A light sensor looks at the bag from an outrigger beside the gripper. This part lifts the outrigger above the gripper's beam and holds it steady.

Datum: top of the beam for height, its outer side for distance outward.
- Beam: aluminium slot profile, 80 mm high and 40 mm thick. Two M8 bolts pass right through it, 20 and 60 mm below the top. A 10 mm plate is screwed under it, with its edge flush with the beam's outer side.
- Outrigger: a 4 mm steel strip with a 2 mm sheet arm on it, standing on edge and square to the beam's side. It is held by two M6 × 16 screws through both, 20 mm outward from the beam, 59 and 83 mm above its top.
- The sensor sits about 340 mm beyond those screws. The whole outrigger weighs under 1 kg.

Someone will lean on it or snag it with a bag: allow 100 N at the sensor. One per gripper, 200 a year.

A straight piece of flat bar does this without welding or bending. I saw 20 × 40 mm 6061-T6 to 175 mm and set its 40 mm side outward from the beam. The M6 threads then fall in the middle of that side, 20 mm out, where the strip needs them.

The threads run through the full 20 mm. The screws reach 10 mm into them, 1.7 times their diameter, which is enough in 6061-T6. The top ends 98 mm above the beam, 15 mm past the upper screw.

The lower end stops 3 mm above the plate, 17 mm below the middle of the lower bolt. A 215 mm bar would run 37 mm past the beam's underside and lie against the edge of the plate there, with no gap. The plate's screws have 0.5 mm of play, so it can stand proud and would then keep such a post from lying flat on the beam.

The two M8 holes pass through the 40 mm depth and leave 5.5 mm on each side. Someone who leans on the sensor with 100 N at 340 mm makes 34 N m. Through the bolt hole, 11 × 40² / 6 = 2,930 mm³ remains, so the stress is about 12 MPa. A sideways snag twists the post with the same 34 N m: over 0.246 × 40 × 20² = 3,940 mm³, that is about 9 MPa. The sensor sits some 110 mm above the beam, so the snag also bends the post, by 100 × 110 / (40 × 20² / 6), about 4 MPa. All this is far below the 240 MPa at which 6061-T6 yields. Two bolts 40 mm apart stop the post from turning on the beam.

Sawing, drilling and tapping are the only operations. It is anodised to match the beam.

The model, in CadQuery:

```python
"""Sensor post, lying down: x runs up the post from the middle of its length, and z outward from the beam's side.

The beam's top is at x = -10.5. BEAM_TOP, SENSOR_TOP and SENSOR_ROOT give heights from the robot's tool flange, and BEAM_X and SENSOR_X distances from the gripper's middle.
"""

import cadquery as cq

CLEAR = {3: 3.4, 4: 4.5, 5: 5.5, 6: 6.6, 8: 9, 10: 11, 12: 13.5, 16: 17.5, 20: 22}

PROFILE = 40
BEAM_X = 150
BEAM_TOP = -203
SENSOR_POST = (175, 20, 40)  # ends 3 above the plate under the beam, whose edge may stand proud
SENSOR_X = BEAM_X + PROFILE / 2
SENSOR_TOP = -105
SENSOR_ROOT = [(SENSOR_X + 20, z) for z in (-120, -144)]

result = (
    cq.Workplane("XY")
    .box(*SENSOR_POST, centered=(True, True, False))
    .copyWorkplane(cq.Workplane("XY", origin=(0, 0, SENSOR_POST[2])))
    .pushPoints([(z - SENSOR_TOP + SENSOR_POST[0] / 2, 0) for z in (BEAM_TOP - 20, BEAM_TOP - 60)])
    .hole(CLEAR[8])
    .copyWorkplane(cq.Workplane("XZ", origin=(0, -SENSOR_POST[1] / 2, 0)))
    .pushPoints([(z - SENSOR_TOP + SENSOR_POST[0] / 2, 20) for _, z in SENSOR_ROOT])
    .hole(6)
)
```
